Rotor shake at 130 Hz blurs a drone's video. Four of these pieces stand between the hull's deck and the plate that carries the camera's gimbal, and should keep most of it out.

- Deck: 0.9 thick, 2.6 hole.
- Plate: 1.05 thick, 2.6 hole, its underside 4.5 above the deck's top.
- The four carry about 32 g. The load sits forward, so each front piece bears about 0.1 N and each rear one less.
- Aim for a bounce below half the rotors' frequency, with the same stiffness from 0 to 40 °C.

They go in by hand, without tools or glue, and must stay in when the craft is handled roughly. 240,000 a year.

Silicone keeps its softness over this range of temperature, so I mould it in one piece that buttons into both holes.

The waist sets the spring. It is 2.1 across and 2.9 long. With a grade of about 1 MPa it gives 1 x 3.46 / 2.9 = 1.2 N/mm, or 4.8 N/mm for four. With 32 g on them that is a bounce of about 62 Hz, under half of 130. The load is off centre, so the tilting modes need a measurement.

Each end has a 2.6 neck as long as its sheet is thick, between a collar and a head, both 4 across. The head tapers to 2.2, so it starts into the hole, and once through it spreads behind the sheet. The taper alone jams about 0.2 into the hole, so no tip comes out behind the sheet to pull on, and the waist is too soft to push with. So each head has a tail on its tip, 2.2 across. Fingers pull the head through by it while the other hand holds the sheet, and it is then snipped off at the head, the one cut that needs a tool. The plate's tail is 10 long. The deck's is 28, because the hull's walls reach 17 below the deck and leave no room for fingers round the rear pieces: when the taper jams, a tail of 10 would end 8 inside the hull, and this one stands 10 out of it. The longer tail also marks the end that goes into the deck. The mould parts on a plane through the axis and opens square to it, because the necks and the waist are undercut along the axis.

CAD program (build123d, mm):

```python
"""Damper. Soft silicone with a slender waist: the gimbal bounces on the four at about 60 Hz, under half the rotors' speed."""

import math
from build123d import *

WALL = 0.9  # the deck's thickness
DECK_Z = 40.5
GM_H = 5.6
YAW_Z = 39.4
CARRIER_T = 1.05
DAMPER = (2.1, 2.6, 4, 1.1)
TAILS = (28, 10)  # below the deck, above the plate: they pull the heads through and are then snipped off
CARRIER_Z = YAW_Z + GM_H


def spot(along, u, v, level):
    return Vector(*{"z": (u, v, level), "x": (level, u, v), "y": (u, level, v)}[along])


def sketch(points, level, inset=0.0, along="z"):
    """A face square to an axis, from corners (u, v) or (u, v, radius), drawn in by inset."""
    flat = [Vector(*p[:2]) for p in points]
    sense = math.copysign(1, sum(a.cross(b).Z for a, b in zip(flat, flat[1:] + flat[:1])))
    corners = []
    for k, p in enumerate(flat):
        a, b = (p - flat[k - 1]).normalized(), (flat[(k + 1) % len(flat)] - p).normalized()
        p = p + Vector(-a.Y - b.Y, a.X + b.X) * (sense * inset / (1 + a.dot(b)))
        turn = math.atan2(a.cross(b).Z, a.dot(b))
        if len(points[k]) < 3 or not points[k][2]:
            corners.append([p])
            continue
        r = max(points[k][2] - inset * sense * math.copysign(1, turn), 0.1)
        run = r * math.tan(abs(turn) / 2)
        corners.append([p - a * run, p + (b - a).normalized() * (r / math.cos(turn / 2) - r), p + b * run])
    corners = [[spot(along, p.X, p.Y, level) for p in corner] for corner in corners]
    edges = []
    for corner, after in zip(corners, corners[1:] + corners[:1]):
        edges += [Edge.make_three_point_arc(*corner)] if len(corner) == 3 else []
        edges.append(Edge.make_line(corner[-1], after[0]))
    return Face(Wire(edges))


def turned(profile):
    """Revolves an outline of (radius, height) about z."""
    revolve(sketch(profile, 0, along="y"), Axis.Z)


waist, neck, head, head_h = (DAMPER[0] / 2, DAMPER[1] / 2, DAMPER[2] / 2, DAMPER[3])
gap = CARRIER_Z - DECK_Z
with BuildPart() as damper:
    turned([(0, -WALL - head_h - TAILS[0]), (neck - 0.2, -WALL - head_h - TAILS[0]), (neck - 0.2, -WALL - head_h), (head, -WALL - 0.3), (head, -WALL), (neck, -WALL), (neck, 0), (head, 0), (head, 0.6), (waist, 0.8, 0.4), (waist, gap - 0.8, 0.4), (head, gap - 0.6), (head, gap), (neck, gap),
            (neck, gap + CARRIER_T), (head, gap + CARRIER_T), (head, gap + CARRIER_T + 0.3), (neck - 0.2, gap + CARRIER_T + head_h),
            (neck - 0.2, gap + CARRIER_T + head_h + TAILS[1]), (0, gap + CARRIER_T + head_h + TAILS[1])])

result = damper.part
```
